A chair's seat climbs two 40 mm square steel posts on a carriage. Round each post the carriage is a column: a front web and a plate on each side. This is the side plate nearer the chair's middle, 5 mm from the post. Datum: the post's centre line and the column's lower end; the column is 677 mm high.

- Web: 10 mm thick, front face 62 mm ahead; welded.
- M10 bolts for rollers and guides: 35 ahead at heights 20 and 652; 35 behind at 322 and 652.
- Lifting lug through the plate: 40 × 12 mm with round ends, upright, at height 87, with M5 screws 30 mm above and below. It lifts up to 1.1 kN.
- Two guide pads with 10 mm stems, at 152 and 612.
- Seat beam, 50 × 50 mm, runs forward from the web, top at 279; welded. It brings up to 520 N m.
- Roller bolts: about 0.9 kN, shared with the outer plate.
- Outdoors; 20 a year.

This flat plate has to tie bolts, lug and beam together, so it is laser-cut from 5 mm 6061-T6. It can be welded to web and beam and anodised with them.

The front edge lies at half the web's thickness, which leaves a 5 mm land for the fillet weld. At the beam an ear, 36 mm high, reaches 120 mm beyond the web. It is 7 mm lower than the beam's top and 7 mm above its underside, again for fillets. This ear moves the end of the weld forward, to where the beam's moment is smaller. Below it the outline runs back to the column on a slope.

Above its lowest 42 mm the plate ends level with the rear of the post and widens only round the bolts. The lug's slot has 0.3 mm of play, so the lug can bear on its ends and the M5 screws needn't carry the seat. The pad holes are reamed to 10 mm and the lug's screw holes tapped.

CAD program (build123d, mm):

```python
"""Inner cheek."""

from functools import cache
from build123d import *

SIDES = (1, -1)  # above, below the lug
CLEAR = {3: 3.4, 4: 4.5, 5: 5.5, 6: 6.6, 8: 9, 10: 10.2}  # holes for screws; tapped holes stand at the thread's size
POST_Y = 312
POST = 40
POST_TOP = 1215
NUT_Z = 625
LUG_WIDTH = 12
LUG_HEIGHT = 40
LUG_BOLTS = 60
CARRIAGE_FRONT = 250
CARRIAGE_LOW = 538
WEB_T = 10
CHEEK_T = 5
ROLLER_D = 30
ROLLER_FRONT, ROLLER_REAR = POST_Y - (POST + ROLLER_D) / 2, POST_Y + (POST + ROLLER_D) / 2
ROLLERS = [(ROLLER_FRONT, 558), (ROLLER_REAR, 1190)]
SLEEVES = [(ROLLER_REAR, 860), (ROLLER_FRONT, 1190)]
PADS_Z, PAD_STEM = (690, 1150), 10
BAR_H = 20
SEAT_Z = 840
SEAT_PAN_T = 3
BEAM_H = 50
BAR_Z = SEAT_Z - SEAT_PAN_T - BAR_H / 2
BEAM_TOP = BAR_Z - BAR_H / 2
CUT = Mode.SUBTRACT


def rounded_outline(r, *corners):
    """A plate's outline; a corner is (x, y), or (x, y, its own radius)."""
    with BuildSketch() as outline:
        Polygon(*[c[:2] for c in corners], align=None)
        for c in corners:
            if radius := c[2] if len(c) > 2 else r:
                fillet(outline.vertices().sort_by_distance((*c[:2], 0))[0], radius)
    return outline.sketch


def holes(d, *centres):
    """Round holes in the open sketch."""
    with Locations(*centres):
        Circle(d / 2, mode=CUT)


def cheek_blank():
    """x runs rearward and y up; the post's centre line lies at x = 312 and the column's lower end at y = 538."""
    front, rear, ear, beam = CARRIAGE_FRONT + WEB_T / 2, POST_Y + POST / 2, ROLLER_REAR + 17, BEAM_TOP - BEAM_H
    step, low, high = ROLLER_FRONT + 18, SLEEVES[0][1], ROLLERS[1][1]
    corners = [(front, CARRIAGE_LOW), (step, CARRIAGE_LOW), (step, 580), (rear, 580), (rear, low - 45), (ear, low - 15, 12), (ear, low + 15, 12), (rear, low + 45),
               (rear, high - 60), (ear, high - 18, 12), (ear, POST_TOP, 12), (front, POST_TOP), (front, BEAM_TOP - 7, 8), (130, BEAM_TOP - 7), (130, beam + 7), (215, beam + 7, 30), (front, beam - 40, 30)]
    with BuildSketch() as blank:
        add(rounded_outline(3, *corners))
        holes(CLEAR[10], *ROLLERS, *SLEEVES)
    return blank.sketch


@cache
def make_inner_cheek():
    with BuildPart() as part:
        with BuildSketch():
            add(cheek_blank())
            with Locations((POST_Y, NUT_Z)):
                SlotOverall(LUG_HEIGHT + 0.3, LUG_WIDTH + 0.3, rotation=90, mode=CUT)
            holes(5, *[(POST_Y, NUT_Z + k * LUG_BOLTS / 2) for k in SIDES])
            holes(PAD_STEM, *[(POST_Y, z) for z in PADS_Z])
        extrude(amount=CHEEK_T / 2, both=True)
    return part.part


result = make_inner_cheek()
```
